Behind a track carriage hangs a platform with a control cabinet and a welding power source. One of these parts on each side ties it to the carriage.

- Datum: the middle of the carriage's rear link, and the platform's underside.
- The link offers a flat, upright outer face with four M10 threads, at 28 mm before and behind the datum, 80 and 117 mm below it.
- The platform is 10 mm steel plate and reaches from 67 to 882 mm behind the datum.
- The platform's front edge rests on the carriage's deck, which ends 100 mm behind the datum. The deck's sides are flush with the links' outer faces.
- Platform and equipment weigh 200 kg, shared by two of these parts, with the centre of mass 480 mm behind the datum.
- Workshop air, painted. 240 a year.

The platform tips about the deck's edge, 380 mm ahead of its centre of mass. Each side must resist 100 × 9.81 × 0.38 = 373 N m. The screws sit 100 mm beyond that edge, so they hold down 3.7 kN, under 1 kN each. Friction under M10 screws carries that.

An upright plate is the stiffest simple answer, so the part is laser cut from 12 mm S235, drilled, and welded under the platform along 793 mm. It stops 12 mm short of the platform's rear edge and 10 mm short of its front one. Only the outer weld runs the whole way: on the inner face the deck lies against the last 23 mm of the joint, so the weld there must end 5 mm behind the deck, after 765 mm.

Its depth follows the moment: 67 mm at the rear, 138 mm near the link. Ahead of the platform the top steps down by 30 mm. The 108 mm left there sees about 12 MPa, so stiffness and weld access matter more than strength. The four holes are 11 mm. The router breaks the edges, since hands reach them.

CAD program (CadQuery, mm):

```python
"""Girder. x runs forward, y up and z through the plate. Its origin lies under the rear link's middle, 385 below the platform's underside."""

import cadquery as cq

LINK_L = 100
LINK_XS = (2052, 2382, 2712)
DECK_Z = 355
DECK_T = 30
DECK_TOP = DECK_Z + DECK_T
PLATFORM_X = (1170, 1985)
GIRDER_T = 12
CLEAR = {3: 3.4, 4: 4.5, 5: 5.5, 6: 6.6, 8: 9, 10: 11, 12: 13.5, 16: 17.5}
SIDES = (-1, 1)


def outline(*points):
    """A polygon; a third number rounds that corner."""
    corners = [p[:2] for p in points]
    sketch = cq.Sketch().polygon(corners + corners[:1])
    for p in points:
        if len(p) > 2:
            corner = cq.selectors.NearestToPointSelector((*p[:2], 0))
            sketch = sketch.reset().vertices(corner).fillet(p[2])
    return sketch.reset()


GIRDER_HOLES = [(s * 28, y) for s in SIDES for y in (268, 305)]

start, end, top = PLATFORM_X[0] + 12 - LINK_XS[0], PLATFORM_X[1] - LINK_XS[0], DECK_TOP
profile = outline(
    (start, top),
    (start, 318, 10),
    (start + 190, 268, 200),
    (-LINK_L / 2, 246, 6),
    (LINK_L / 2, 246, 6),
    (LINK_L / 2, DECK_Z, 6),
    (end - 10, DECK_Z, 8),
    (end - 10, top),
)
girder = (
    cq.Workplane("XY")
    .placeSketch(profile)
    .extrude(GIRDER_T)
    .faces(">Z")
    .workplane(origin=(0, 0, GIRDER_T))
    .pushPoints(GIRDER_HOLES)
    .hole(CLEAR[10])
)

result = girder
```
